The front of a toy dart must hit softly and never come off. Two go in each kit: 400,000 a year.

The dart's ABS shaft comes finished. Measure forward from where the head begins. A 7.5 x 4.8 mm bar enters and ends in a disc, 13 mm across, from 2 to 3.5 mm. A second disc, 12 mm across, lies from 8 to 9.5 mm. Crossed fins, 1.8 mm thick and 10 mm wide, run from 3 to 9 mm and taper to 4 mm wide at 15 mm.

The launcher gives the dart 0.043 J, and the whole dart should stay under 8 g. Assume that a child pulls at the head with 60 N. Nothing hard may be felt at the front.

The head has to be soft in front and locked behind, so it is TPE moulded straight over the shaft's end. Nothing is glued or pushed on, and the discs and fins are enclosed on all sides.

It is 20 mm across and 19.5 mm long. The front is a dome of 9.7 mm radius, with 4.5 mm of soft material ahead of the fins and 3.4 mm round the larger disc. A dome never strikes with its full face. In TPE of 2 MPa, about 45 Shore A, it flattens by some 2.5 mm against a hard wall and touches over about 76 mm², so the impact is 0.043 / 0.000076 = 570 J/m². This is an estimate: the patch is still to be measured, with an inked head.

A pull of 60 N bears on the back of the first disc, about 133 - 36 = 97 mm², so the TPE there sees 0.6 MPa. The second disc shares this. The fins only narrow toward the front, so they hold nothing against the pull, but they stop the head from twisting. The pull is still to be tested.

The rear edge has a 0.6 mm chamfer. A larger head would hit more softly still, but most of the dart's mass is already here.

CAD program (FreeCAD, mm):

```python
"""Dart head. x runs forward along the dart's axis; the head begins at x = 57.5 (HEAD_X)."""

import math
import FreeCAD as App
import Part
from FreeCAD import Vector

DRAFT = 0.6
DART_H, DART_W = 7.5, 4.8
HEAD_X, HEAD_D, HEAD_L = 57.5, 20, 19.5
FIN = 0.9  # half the thickness of the anchor's fins


def turned(points):
    """A round body about the x axis from (radius, x) points."""
    corners = [Vector(x, 0, r) for r, x in points]
    face = Part.Face(Part.makePolygon(corners + corners[:1]))
    return face.revolve(Vector(0, 0, 0), Vector(1, 0, 0), 360)


def make_dart_shaft():
    """The front end of the shaft: a flat neck, and an anchor for the head."""
    start = HEAD_X - 1
    piece = Part.makeBox(HEAD_X + 2 - start, DART_H, DART_W, Vector(start, -DART_H / 2, -DART_W / 2))
    for x, d in ((HEAD_X + 2, 13), (HEAD_X + 8, 12)):
        disc = turned([(0, x - 0.1), (d / 2, x), (d / 2, x + 1.5), (0, x + 1.6)])
        piece = piece.fuse(disc).removeSplitter()

    outline = [(HEAD_X + 3, -5), (HEAD_X + 9, -5), (HEAD_X + 15, -2), (HEAD_X + 15, 2), (HEAD_X + 9, 5), (HEAD_X + 3, 5)]
    outline.append(outline[0])

    # the flat fin, with draft both ways from its middle
    middle = Part.makePolygon([Vector(x, y, 0) for x, y in outline])
    top = Part.Face(middle).makeOffset2D(-FIN * math.tan(math.radians(DRAFT)), 2).OuterWire
    top.translate(Vector(0, 0, FIN))
    upper = Part.makeLoft([middle, top], True, True)
    lower = upper.mirror(Vector(0, 0, 0), Vector(0, 0, 1))
    piece = piece.fuse(upper.fuse(lower)).removeSplitter()

    # the upright fin
    side = Part.Face(Part.makePolygon([Vector(x, -FIN, z) for x, z in outline]))
    piece = piece.fuse(side.extrude(Vector(0, 2 * FIN, 0))).removeSplitter()

    def at_root(vertex):
        return abs(abs(vertex.Y) - FIN) < 0.001 and abs(abs(vertex.Z) - FIN) < 0.001

    roots = [
        e for e in piece.Edges
        if e.Length > 3 and e.CenterOfMass.x > HEAD_X + 3 and any(at_root(v) for v in e.Vertexes)
    ]
    return piece.makeFillet(0.8, roots)  # along the fins of the anchor


def dart_head_form():
    r, x = HEAD_D / 2, HEAD_X
    nose_r = r - 0.3
    nose_x = x + HEAD_L - nose_r
    tip = Vector(x + HEAD_L, 0, 0)
    shoulder = Vector(nose_x, nose_r, 0)
    line = Part.makePolygon([tip, Vector(x - 0.1, 0, 0), Vector(x, r - 0.6, 0), Vector(x + 0.6, r, 0), shoulder])
    halfway = Vector(nose_x + nose_r * math.sqrt(0.5), nose_r * math.sqrt(0.5), 0)
    nose = Part.Arc(shoulder, halfway, tip).toShape()
    face = Part.Face(Part.Wire(line.Edges + [nose]))
    return face.revolve(Vector(0, 0, 0), Vector(1, 0, 0), 360)


result = dart_head_form().cut(make_dart_shaft())
Part.show(result)
```
